- A fan blows cooling air into a flash lamp's housing. This part must stop the lamp's light from leaving through the fan, yet let the air by.
- Datum: centre of the fan's inner face. The fan's plastic frame is 120 mm square, its bore 115.6 mm.
- The arc is a line parallel to the fan's axis, 24 mm above it. Its near end is 123.5 mm away.
- Four M4 posts on the fan's frame, 105 x 105 mm apart, hold the part 12 mm off the fan.
- 12 mm beyond the part stands a black pan, 197 x 147 mm inside, whose walls reach back round the fan. Its mouth is 140 mm wide and 100 mm high.
- Airflow about 50 m³/h, from a room at 15 to 35 °C.
- 150 pieces a year.

No straight line may run from the arc to the fan's bore, and air must still get round. A flat plate on the fan's own posts does both.

It is 150 x 120 mm. That is 10 mm wider and 20 mm higher than the pan's mouth, and it also covers the 115.6 mm bore. The arc lies within the plate's outline, so any ray that clears an edge is already spreading away from the fan.

Between plate and pan walls remain 197 x 147 - 150 x 120 = 10,960 mm². At 50 m³/h the air passes there at only 1.3 m/s. The tightest place is the 12 mm gap between plate and fan, round the bore: π x 115.6 x 12 = 4,360 mm². There the air reaches 3.2 m/s, a velocity head of about 6 Pa, which a 120 mm fan can give several times over.

The plate hangs on a plastic frame, so it is 1.5 mm aluminium: 72 g, where steel would weigh about 210 g. It is laser cut, with four 4.5 mm holes for the posts and no bends. Black powder coating absorbs light that would otherwise bounce on toward the fan.

The part in build123d (millimetres):

```python
"""Light baffle. It stands between the arc and the fan.

The origin is the middle of its lamp side, 13.5 mm from the fan's inner face. z points to the lamp, y up.
"""

from build123d import *

DOWN = (Align.CENTER, Align.CENTER, Align.MAX)
CUT = Mode.SUBTRACT
T = 1.5
T2 = 2
CLEAR = {3: 3.4, 4: 4.5, 5: 5.5, 6: 6.6, 8: 9}
BAFFLE = (150, 120)
FAN_P = 105  # pitch of the four screw holes


def grid(dx, dy, nx=2, ny=2):
    return [Pos((i - (nx - 1) / 2) * dx, (j - (ny - 1) / 2) * dy) for i in range(nx) for j in range(ny)]


def holes(places, d, depth=T2):
    """Holes that enter at the places, against their z."""
    with Locations(*places):
        Cylinder(d / 2, depth, align=DOWN, mode=CUT)


with BuildPart() as baffle:
    with BuildSketch():
        RectangleRounded(*BAFFLE, 4)
    extrude(amount=-T)
    holes(grid(FAN_P, FAN_P), CLEAR[4])

result = baffle.part
```
